This is the main tube of a pocket magnet tester, 50,000 a year. Positions run along its axis from the tool's rear end. Two AAA cells (10.5 x 44.5 mm) lie side by side behind x = 77.5. At x = 18.5 a cap enters with a 21.9 x 11.6 mm spigot; its hook, 4 mm wide, rises to 13.05 mm above the axis at x = 23.5, and 6.5 N of spring force pushes it out. A circuit board, 20 mm wide and 1.2 mm thick with its underside on the axis, starts at x = 77.9, goes in from the front and rests on a separate carrier. Above it stand a 6 mm button at x = 92.5 and 3 mm lamps at 105 and 117.5. A nose with a 24.7 x 14.7 mm socket covers the front end at x = 134. The tube must hold on pocket cloth of 0.3 to 2 mm, take 50 N from the button on its floor, and survive a 1 m fall.

One ABS injection moulding makes tube and pocket clip together. A core enters from each end, and the clip's gap opens to the sides.

The outside is 24.5 x 14.5 mm, which slips into the nose. The cell bay is 21.4 x 11 mm at its inner end, with 0.5° of draft and a chamfered mouth. A pillar, 1.2 x 2.2 mm, ends the bay and stops the board 0.2 mm behind its edge. Two long ledges lie over the board's edges, so the carrier can hold it up against them.

The clip's free arm is 41 mm long, 2 mm thick and stiffened by a spine. Its nib stands about 0.15 mm off the tube and dips between two ridges, so even thin cloth lifts it; a 20° ramp leads thick hems in. The clip's root has a tunnel and a 4 x 5 mm window for the cap's hook.

The button's hole is 7 mm and the lamps' 3.8 mm, for play. Shallow recesses take the labels. The gate sits on the front end, hidden by the nose.

The part in CadQuery (millimetres):

```python
"""Body."""

import math
import cadquery as cq

DRAFT = 0.5
WALL = 1.2
BODY_X, BODY_W, BODY_H, BODY_R, CROWN = 18.5, 24.5, 14.5, 5, 0.9
CLIP_X, CLIP_ROOT, CLIP_TIP, CLIP_W, CLIP_T, CLIP_Z, CLIP_DROP = 20.5, 8.5, 70, 9.4, 2, 13.2, 2
SPINE_W, SPINE_Z, NIB_X, NIB_RAMP, NIB_R, RIDGE_PITCH, RIDGE_H = 3.2, 9.6, 62, 20, 1.5, 6, 0.7  # under the clip
TUNNEL_W, WINDOW_X, WINDOW_L, WINDOW_W = 7, 23.5, 4, 5
BUTTON_X = 92.5
BUTTON_D = 6
GREEN_X = 105
RED_X = 117.5
LED_D = 3
LABEL_X, LABEL_L, LABEL_W, LABEL_R, LABEL_Z, LABEL_PLAY, FILM = 99.5, 49, 9.6, 3.5, 6.95, 0.4, 0.2
SIDE_X, SIDE_W, SIDE_R = 47.5, 5.6, 1
DIMPLE_X, DIMPLE_PITCH, DIMPLE_D, DIMPLE_DEPTH = 111, 8, 4.5, 0.4
COLLAR_X = 130
MOUTH_CHAMFER = 0.3
HOOK_RAKE = 12
BAY_W, BAY_H, BAY_R = 21.4, 11, 4.5  # takes two IEC R03 (AAA) cells of 10.5 x 44.5 side by side
BORE_W = 20.8
BORE_R = 3.2
LAP = 4
PILLAR_Y, PILLAR_W, PILLAR_T = 1.7, 1.2, 2.2  # on the spring's side, clear of the near cell's shoulder: an R03 may be only 9.8 across, with a plus button 0.8 high
LEDGE_END, LEDGE_W, LEDGE_T, LEDGE_Y, BOARD_PLAY = 116, 2.4, 0.9, 9.9, 0.2
CELL_L = 44.3
SPRING_L = 5
STRIP = 0.4
PIP_H = 0.5
LINK_X = 27.3
BOARD_Z = 0
BOARD_T = 1.2
BUTTON_PLAY = 0.5
LED_PLAY = 0.4
POST_X = LINK_X + STRIP + PIP_H + CELL_L + SPRING_L
BOARD_X, BOARD_TOP = POST_X + STRIP, BOARD_Z + BOARD_T
BAY_END = BOARD_X - BOARD_PLAY
BODY_END = COLLAR_X + LAP
TOP_HOLES = ((BUTTON_X, BUTTON_D + 2 * BUTTON_PLAY), *((x, LED_D + 2 * LED_PLAY) for x in (GREEN_X, RED_X)))


def slope(angle):
    return math.tan(math.radians(angle))


def plug(x0, x1, width, height, corner, taper):
    """A block along the pen with round corners that narrows from x0, where it has these sizes, to x1."""
    outline = cq.Sketch().rect(width, height).vertices().fillet(corner)
    start = cq.Plane(origin=(x0, 0, 0), xDir=(0, 1, 0), normal=(1 if x1 > x0 else -1, 0, 0))
    return cq.Workplane(start).placeSketch(outline).extrude(abs(x1 - x0), taper=taper)


def drafted(x0, x1, width, height, corner):
    """A bar along the pen that narrows by the draft from x0 to x1, where it has these sizes."""
    flare = abs(x1 - x0) * slope(DRAFT)
    return plug(x0, x1, width + 2 * flare, height + 2 * flare, corner + flare, DRAFT)


def cone(x0, x1, width, height, corner, step):
    """A lead-in along the pen that narrows by step a side from x0 to x1, where it has these sizes."""
    taper = math.degrees(math.atan(step / abs(x1 - x0)))
    return plug(x0, x1, width + 2 * step, height + 2 * step, corner + step, taper)


def bay():
    """The cells' room, with a chamfered mouth and a pillar at its far end that stops the board."""
    flare = (BAY_END - BODY_X - 2 * MOUTH_CHAMFER) * slope(DRAFT)
    mouth = cone(BODY_X, BODY_X + 2 * MOUTH_CHAMFER, BAY_W + 2 * flare - 0.05, BAY_H + 2 * flare - 0.05, BAY_R + flare, MOUTH_CHAMFER)
    pillar = cq.Workplane("XY", origin=(BAY_END, PILLAR_Y, 0)).box(2 * PILLAR_T, PILLAR_W, BODY_H)
    return drafted(BODY_X, BAY_END, BAY_W, BAY_H, BAY_R).union(mouth).cut(pillar)


def bore():
    """The board's room, with two ledges that the board's edges are raised against."""
    flare = (LEDGE_END - BAY_END) * slope(DRAFT)
    room = drafted(BODY_END, BAY_END, BORE_W, BAY_H, BORE_R)
    ledge = drafted(BAY_END, LEDGE_END, LEDGE_W, LEDGE_T, 0.2)
    for y in (-LEDGE_Y, LEDGE_Y):
        room = room.cut(ledge.translate((0, y, BOARD_TOP + BOARD_PLAY / 2 + flare + LEDGE_T / 2)))
    return room


def tunnel():
    """The room for the cap's hook in the clip's root."""
    height = CLIP_Z - WALL - BODY_H / 2 - 0.1
    return drafted(CLIP_X, WINDOW_X + WINDOW_L, TUNNEL_W, height, 0.3).translate((0, 0, CLIP_Z - WALL - height / 2))


def arc_middle(start, end, lean):
    """The middle of the arc from start to end that leaves start at the slope lean."""
    dx, dz = end[0] - start[0], end[1] - start[1]
    bulge = math.tan((math.atan(lean) - math.atan2(dz, dx)) / 2) / 2
    return (start[0] + end[0]) / 2 - dz * bulge, (start[1] + end[1]) / 2 + dx * bulge


def clip():
    """The pocket clip on its root. A spine stiffens it, and its nib dips between two ridges of the body, so that even thin cloth lifts it."""
    root_end, under, tip_z, crown = CLIP_X + CLIP_ROOT, CLIP_Z - CLIP_T, CLIP_Z - CLIP_DROP, BODY_H / 2
    mouth = crown + (CLIP_TIP - NIB_X) * slope(NIB_RAMP)

    gap_start, gap_end = (root_end, under), (CLIP_TIP + 1, under - CLIP_DROP + 0.2)
    gap = (
        cq.Workplane("XZ", origin=(0, CLIP_W / 2, 0))
        .moveTo(*gap_start)
        .lineTo(root_end, 0)
        .lineTo(CLIP_TIP + 1, 0)
        .lineTo(*gap_end)
        .threePointArc(arc_middle(gap_start, gap_end, -0.015), gap_start)
        .close()
        .extrude(CLIP_W / 2, taper=1)
        .mirror("XZ", union=True)
    )

    top_start, top_end = (CLIP_X, CLIP_Z), (CLIP_TIP, tip_z)
    arm = (
        cq.Workplane("XZ", origin=(0, CLIP_W / 2, 0))
        .moveTo(*top_start)
        .threePointArc(arc_middle(top_start, top_end, 0), top_end)
        .lineTo(CLIP_TIP, mouth)
        .lineTo(NIB_X, crown)
        .lineTo(CLIP_X, crown - 0.5)
        .close()
        .extrude(CLIP_W)
    )
    plan = (
        cq.Workplane("XY")
        .polyline([(0, -CLIP_W), (CLIP_TIP - 13, -CLIP_W), (CLIP_TIP, -1.8), (CLIP_TIP, 1.8), (CLIP_TIP - 13, CLIP_W), (0, CLIP_W)])
        .close()
        .extrude(CLIP_Z + 1)
    )
    spine = (
        cq.Workplane("XZ", origin=(0, SPINE_W / 2, 0))
        .polyline([(root_end - 0.5, SPINE_Z - 1.5), (root_end + 2, SPINE_Z), (NIB_X - 4, SPINE_Z), (NIB_X, crown), (CLIP_TIP, mouth), (root_end - 0.5, under + 1)])
        .close()
        .extrude(SPINE_W)
        .edges("<Z")
        .fillet(NIB_R)
    )
    arm = arm.intersect(plan).cut(gap).union(spine)
    for way in (-1, 1):
        ridge = (
            cq.Workplane("XZ", origin=(NIB_X + way * RIDGE_PITCH / 2, SPINE_W / 2, crown + RIDGE_H))
            .polyline([(0, 0), (-way * 1.5, -1), (way * 3.5, -1)])
            .close()
            .extrude(SPINE_W)
            .edges(">Z")
            .fillet(0.8)
        )
        arm = arm.union(ridge)
    return arm


# The pen's outline across its axis: crowned above and below, with round corners.
y, z = BODY_W / 2, BODY_H / 2
body = (
    cq.Workplane("YZ", origin=(BODY_X, 0, 0))
    .moveTo(y, z - CROWN)
    .threePointArc((0, z), (-y, z - CROWN))
    .lineTo(-y, CROWN - z)
    .threePointArc((0, -z), (y, CROWN - z))
    .close()
    .extrude(BODY_END - BODY_X)
    .edges("|X")
    .fillet(BODY_R)
)
body = body.union(clip()).cut(bay()).cut(bore()).cut(tunnel())

# the window's draft matches the hook's rake
window = (
    cq.Workplane(cq.Plane(origin=(WINDOW_X + WINDOW_L / 2, 0, CLIP_Z), xDir=(1, 0, 0), normal=(0, 0, -1)))
    .rect(WINDOW_L, WINDOW_W)
    .extrude(WALL + 0.2, taper=HOOK_RAKE)
)
body = body.cut(window)

label = (
    cq.Workplane("XY", origin=(LABEL_X, 0, LABEL_Z))
    .box(LABEL_L + LABEL_PLAY, LABEL_W + LABEL_PLAY, 1, centered=(True, True, False))
    .edges("|Z")
    .fillet(LABEL_R)
)
body = body.cut(label)

for x, hole in TOP_HOLES:
    body = body.cut(cq.Workplane("XY", origin=(x, 0, 0)).circle(hole / 2).extrude(BODY_H))

side_label = (
    cq.Workplane("XZ", origin=(SIDE_X, FILM - BODY_W / 2, 0))
    .box(LABEL_L + LABEL_PLAY, SIDE_W + LABEL_PLAY, 1, centered=(True, True, False))
    .edges("|Y")
    .fillet(SIDE_R)
)
body = body.cut(side_label)

for side in (-1, 1):
    dimples = (
        cq.Workplane("XZ", origin=(DIMPLE_X, side * (BODY_W / 2 - DIMPLE_DEPTH), 0))
        .rarray(DIMPLE_PITCH, 1, 4, 1)
        .circle(DIMPLE_D / 2)
        .extrude(-side)
    )
    body = body.cut(dimples)

result = body
```
